- The edge that levels wet mortar on a wall as the machine's trough rises.
- It lies on the trough's lip: 2 mm steel, 1,300 mm long, sloping up toward the wall at 25°.
- Datum: the lip's root, y along the slope. The lip is flat from y = 3.2 and ends at y = 31.3. The new edge must stand at y = 53.
- The lip has seven 5.5 mm holes for M5 screws, at y = 19 and 205 mm pitch.
- Load: 120 N level from the wall, spread along the edge or on a single stone.
- Sand wears it and it is washed daily. Users should be able to make up for wear, then replace it cheaply.
- Its corners must not score the neighbouring strip of plaster.
- 300 a year, plus spares.

Abrasion and daily water rule out painted steel. 301 spring stainless is hard, does not need a coating and springs back after a knock. The strip is cut from 1.5 mm sheet, 1,300 x 46 mm, so it starts at y = 7, clear of the lip's bend.

Seven slots let it move 4 mm toward the wall as the edge wears. When new, the screws sit at the slots' front ends.

The edge is ground to a 0.8 mm land with a 30° bevel above it. It is blunt enough to last and to handle, and its corners have a 5 mm radius so that they leave no groove.

It overhangs the lip by 22 mm. Of the 120 N, 51 N act across the sheet. They lift the strip off the lip, so only the screws hold it, 34 mm behind the edge. If a stone puts all of that on 50 mm of edge in front of a screw, the stress beside the slot is 51 x 34 / ((50 - 5.5) x 1.5² / 6) = 104 MPa. Midway between two screws the strip bends as a beam of 205 mm span, at 51 x 205 / 4 / (46 x 1.5² / 6) = 152 MPa. Even half-hard 301 yields only at about 760 MPa, so the strip springs back from both.

The part in FreeCAD (millimetres):

```python
"""Wear strip. The 1300 screeding edge; slots take up its wear."""

import math
import FreeCAD as App
import Part
from FreeCAD import Vector

TROUGH_L = 1300
WEAR_W, WEAR_T, WEAR_FROM, LIP_HOLE = 46, 1.5, 7, 19
BEVEL, WEAR_LAND, WEAR_R = 30, 0.8, 5  # a blunt edge with round corners
LIP_HOLES = [205 * k for k in range(-3, 4)]
CLEAR = {3: 3.4, 4: 4.5, 5: 5.5, 6: 6.6, 8: 9, 10: 11, 12: 12.5}


def slot(x, y, length, width):
    """A cutter for a slot along Y, length between its end centres."""
    r, low, high, z = width / 2, y - length / 2, y + length / 2, -1
    wire = Part.Wire([
        Part.LineSegment(Vector(x + r, low, z), Vector(x + r, high, z)).toShape(),
        Part.Arc(Vector(x + r, high, z), Vector(x, high + r, z), Vector(x - r, high, z)).toShape(),
        Part.LineSegment(Vector(x - r, high, z), Vector(x - r, low, z)).toShape(),
        Part.Arc(Vector(x - r, low, z), Vector(x, low - r, z), Vector(x + r, low, z)).toShape(),
    ])
    return Part.Face(wire).extrude(Vector(0, 0, WEAR_T + 2))


edge = WEAR_FROM + WEAR_W
half = TROUGH_L / 2
mid = WEAR_R * math.sqrt(0.5)
cx, cy = half - WEAR_R, edge - WEAR_R  # centre of the round corner
outline = Part.Wire([
    Part.LineSegment(Vector(-half, WEAR_FROM, 0), Vector(half, WEAR_FROM, 0)).toShape(),
    Part.LineSegment(Vector(half, WEAR_FROM, 0), Vector(half, cy, 0)).toShape(),
    Part.Arc(Vector(half, cy, 0), Vector(cx + mid, cy + mid, 0), Vector(cx, edge, 0)).toShape(),
    Part.LineSegment(Vector(cx, edge, 0), Vector(-cx, edge, 0)).toShape(),
    Part.Arc(Vector(-cx, edge, 0), Vector(-cx - mid, cy + mid, 0), Vector(-half, cy, 0)).toShape(),
    Part.LineSegment(Vector(-half, cy, 0), Vector(-half, WEAR_FROM, 0)).toShape(),
])
strip = Part.Face(outline).extrude(Vector(0, 0, WEAR_T))
for x in LIP_HOLES:
    strip = strip.cut(slot(x, LIP_HOLE - 2, 4, CLEAR[5]))

# the bevel's cutter runs past the strip on every open side
rise = WEAR_T - WEAR_LAND
run = rise / math.tan(math.radians(BEVEL))
wedge = Part.Face(Part.makePolygon([
    Vector(-half - 1, edge + run, WEAR_LAND - rise),
    Vector(-half - 1, edge + run, WEAR_T + rise),
    Vector(-half - 1, edge - 2 * run, WEAR_T + rise),
    Vector(-half - 1, edge + run, WEAR_LAND - rise),
])).extrude(Vector(TROUGH_L + 2, 0, 0))
strip = strip.cut(wedge)

result = strip
Part.show(result)
```
